A bought sensor enclosure has an opening 178 × 50 mm in its side, with a foam gasket round it and M5 threads at 193 × 62 mm, and needs a closing plate that also carries two devices. Measured from the opening's middle along its length, an ultrasonic sensor with a 26.4 mm thread and a 35 mm hexagon sits 55 mm one way, and a USB socket with a 22 mm thread and a 33 mm square front sits 52 mm the other way and 6 mm off the centre line; both are held by nuts from inside. The enclosure's lid rim allows 44 mm to one side of the centre line, the plate has to keep out rain and dust, and 20 are needed a year.

At 20 a year a casting tool would never pay, so I mill the plate from 6061 and paint it.

It measures 216 × 84 × 6 mm, which covers the gasket and screws and stays 2 mm clear of the lid's rim. The back is flat all over, so that the gasket seals evenly.

On the front a field of 204 × 73 mm is sunk by 2.5 mm. The 3.5 mm floor suits the nuts of both devices. The full-thickness rim keeps the plate stiff between its four screws, and their button heads nearly disappear in the field.

The holes are 26.8 mm for the sensor and 22.3 mm for the socket. Set 107 mm apart, the two fronts leave about 70 mm between them, room for a spanner on the sensor's hexagon. The holes are 0.4 and 0.3 mm wider than the threads, and the enclosure's gasket does nothing for them, so rain could creep in there. The sensor's hexagon and the socket's front are therefore bedded in neutral silicone all round before their nuts are tightened.

The model, in FreeCAD:

```python
"""Sonar flange."""

import FreeCAD as App
import Part
from FreeCAD import Vector

CLEAR = {3: 3.4, 4: 4.5, 5: 5.5, 6: 6.6, 8: 9, 10: 11}
BUTTON_HOLE = 22.3
SONAR_HOLE = 26.8
FLANGE = (216, 84)
FLANGE_T = 6
FIELD = (204, 73)
FIELD_T = 3.5
FLANGE_SCREW = (193, 62)
SIDE_SONAR = 55
USB_AT = (52, -6)


def corners(size):
    """The corners of a centred rectangle."""
    return [(i * size[0] / 2, j * size[1] / 2) for i in (-1, 1) for j in (-1, 1)]


def holes(places, d, depth, top=0):
    """Holes down the z axis of each place; a point (x, y) lies at the height top."""
    return [Part.makeCylinder(d / 2, depth, Vector(x, y, top - depth)) for x, y in places]


def slab(size, height, radius, z=0):
    """A block with round upright corners."""
    block = Part.makeBox(size[0], size[1], height, Vector(-size[0] / 2, -size[1] / 2, z))
    upright = [e for e in block.Edges if e.BoundBox.ZLength > height / 2]
    return block.makeFillet(radius, upright)


FLANGE_HOLES = {SONAR_HOLE: [(-SIDE_SONAR, 0)], BUTTON_HOLE: [USB_AT]}

plate = slab(FLANGE, FLANGE_T, 10)
plate = plate.cut(slab(FIELD, FLANGE_T, 6, FIELD_T))
cutters = holes(corners(FLANGE_SCREW), CLEAR[5], FIELD_T, FIELD_T)
for d, spots in FLANGE_HOLES.items():
    cutters += holes(spots, d, FIELD_T, FIELD_T)
plate = plate.cut(cutters)

result = plate.removeSplitter()
Part.show(result)
```
